Inside the oil tank of a lubrication unit, a pipe must carry the pump's oil from the valve block to the outlet block on the lid. Both ports face straight down.

Take the centre of the valve block's port face as datum. The outlet's port face is 22 mm to the right, 75 mm forward and 59 mm higher. Each port has a cutting-ring union for 6 mm tube. The tube's end seats 16 mm below the port face, and the union reaches down to 30 mm. Its 12 mm long nut must slide back along the tube for fitting.

A 6 mm return pipe hangs 8 mm to the left and 19 mm forward of the datum. The tank's floor is 193 mm below it.

The pipe sees up to 30 bar and 600 cc/min, with oil as thick as 1,000 cSt, or 0.88 Pa s. We make 1,500 units a year, each with one pipe.

Two ports that both face down call for a U. Its legs are upright, so both bends lie in one plane and share a radius of 18 mm, three tube diameters, which keeps the tube round.

The cross run lies 65.6 mm below the valve block's port. The union takes 30 mm, the nut needs 12 mm to slide back and the bend takes 18 mm, which leaves 5.6 mm spare. The run passes the return pipe with 7 mm between them.

I use steel tube of 6 x 1 mm, bent and zinc-plated. At 30 bar its wall carries only 3 MPa x 4 / (2 x 1) = 6 MPa.

The bore matters more. The tube is 221 mm long, and the thickest oil loses 128 x 0.88 x 0.221 x 0.00001 / (π x 0.004^4) = 310,000 Pa, about 3 bar. A 3 mm bore would lose about three times as much, nearly 10 bar.

CAD program (CadQuery, mm):

```python
"""Delivery pipe.

The origin lies 65.6 mm straight below the centre of the valve block's port face,
on the axis of the cross run. x points along the run to the outlet's leg, z up.
"""

import cadquery as cq

TANK_H = 250
GASKET_T = 2
GASKET_SQUEEZE = 0.4
LID_T = 3
LID_Z = TANK_H + GASKET_T - GASKET_SQUEEZE
LID_TOP = LID_Z + LID_T
MOTOR_AT = (0, -50)
OUTLET_AT = (39, 60)
CARRIER_H = 30
BLOCK_H = 26
BALLS_Y = 35
LINE_X = 17
BLOCK_Z = LID_Z - CARRIER_H - BLOCK_H
PIPE_D = 6
PIPE_WALL = 1
PIPE_BEND = 18
PIPE_Z = 130
UNION_SEAT = 16
PIPE_RUN = cq.Vector(*OUTLET_AT) - cq.Vector(MOTOR_AT[0] + LINE_X, MOTOR_AT[1] + BALLS_Y)
PIPE_LEGS = (BLOCK_Z - UNION_SEAT - PIPE_Z, LID_TOP - UNION_SEAT - PIPE_Z)

path = (
    cq.Workplane("XZ")
    .moveTo(0, PIPE_LEGS[0])
    .lineTo(0, PIPE_BEND)
    .tangentArcPoint((PIPE_BEND, 0), relative=False)
    .lineTo(PIPE_RUN.Length - PIPE_BEND, 0)
    .tangentArcPoint((PIPE_RUN.Length, PIPE_BEND), relative=False)
    .lineTo(PIPE_RUN.Length, PIPE_LEGS[1])
)

pipe = (
    cq.Workplane("XY")
    .workplane(offset=PIPE_LEGS[0])
    .circle(PIPE_D / 2)
    .circle(PIPE_D / 2 - PIPE_WALL)
    .sweep(path)
)

result = pipe
```
